- Job: join a marking head's base plate to a leg that slides up and down to set the head's height, and keep the leg upright.
- Datum: the leg's outer face, its centreline, and the post's lower edge, where the leg's scale is read.
- Leg: 60 wide, 3 thick, top corners R3; its top stands 48 above the datum and can move 5 up or 15 down.
- Two M6 screws from outside, 20 apart and 9 up, pull on a nut bar 34 x 12 behind the leg.
- Base plate: seat floor 55 up; seat 13.1 wide and 76 long with R3.2 corners, its middle 4 outward of the datum. Two M5 x 16 screws come down through 7 mm of plate, 48 apart, 5.25 outward.
- Room: the cover's inner face is 20.8 outward; screw heads and washers need 7.6 of that.
- Load: 85 N pull or 190 N push along the leg, with hammering.
- Oil mist and dust. 800 a year.

The leg has to slide straight and then lock hard. I mill the post from aluminium flat bar, 13 x 68 x 55 mm. It is 0.1 mm narrower than its seat and 8 mm shorter, so its square corners clear the seat's radii.

A groove 60.2 mm wide guides the leg. Of the 48 mm overlap, the leg's rounded top corners leave 45 mm to guide it, so the 0.2 mm play allows 0.25 degrees of lean, and about 0.38 with the leg right down. The groove is 2.5 mm deep for a 3 mm leg, so the leg stands 0.5 mm proud. The nut bar is narrower than the groove and presses only on the leg.

Two 6.6 mm holes pass the clamp screws. The M5 threads are 12 mm deep for 9 mm of screw, and sit in the middle of the 10.5 mm left behind the groove. The outer face ends 10.3 mm from the cover, enough for the screw heads.

CAD program (CadQuery, mm):

```python
"""Leg post. The leg's groove faces -x, and z is up. Origin: middle of the bar's lower end, 4 mm outward of the leg's outer face."""

import cadquery as cq

SIDES = (-1, 1)
PITCH = {3: 0.5, 4: 0.7, 5: 0.8, 6: 1}
CLEAR = {3: 3.4, 4: 4.5, 5: 5.5, 6: 6.6}
EDGE = 0.3  # broken edges and lead-ins
COVER_LOW = 97
LEG_W = 60
LEG_SCREW_Z = 106
LEG_SCREW_Y = 10
GUIDE_DEPTH = 2.5
GUIDE_PLAY = 0.2
POST_W, POST_L, POST_Z, POST_SCREW_Y, POST_TAP = 13, 68, COVER_LOW, 24, 12
POST_SCREW_X = GUIDE_DEPTH / 2
MOUNT_Z = 91
MOUNT_H = 15
Y_RAIL = dict(long=140, w=12, h=8, pitch=25, holes=6, high=13, block_w=27, block_l=45.4, steel_l=32.4, grid=20, deep=3.5)
X_RAIL = dict(long=220, w=15, h=10, pitch=40, holes=6, high=16, block_w=32, block_l=58.8, steel_l=43.4, grid=25, deep=4)
SEAT_DEPTH = 1
CARRIAGE_T = 7
PLATE_T = 8
PAD_H = 3
CARRIAGE_Z = MOUNT_Z + MOUNT_H
BEAM_Z = CARRIAGE_Z + CARRIAGE_T + X_RAIL["high"] - SEAT_DEPTH
BASE_Z = BEAM_Z + PLATE_T + PAD_H + Y_RAIL["high"] - SEAT_DEPTH
POST_H = BASE_Z + SEAT_DEPTH - POST_Z


def blind_tap(body, d, deep):
    """A tapped hole downward from each point on the stack, drilled three pitches deeper."""
    return body.cboreHole(d - PITCH[d], d, deep, deep + 3 * PITCH[d])


post = (
    cq.Workplane("XY")
    .box(POST_W, POST_L, POST_H, centered=(True, True, False))
    .faces(">Z")
    .edges()
    .chamfer(EDGE)
)
groove = (
    cq.Workplane("XY", origin=(-POST_W / 2, 0, 0))
    .rect(2 * GUIDE_DEPTH, LEG_W + GUIDE_PLAY)
    .extrude(POST_H)
)
post = post.cut(groove)
post = blind_tap(
    post.faces(">Z")
    .workplane(origin=(0, 0, POST_H))
    .pushPoints([(POST_SCREW_X, s * POST_SCREW_Y) for s in SIDES]),
    5,
    POST_TAP,
)
post = (
    post.faces(">X")
    .workplane(origin=(0, 0, LEG_SCREW_Z - POST_Z))
    .pushPoints([(s * LEG_SCREW_Y, 0) for s in SIDES])
    .hole(CLEAR[6])
)

result = post
```
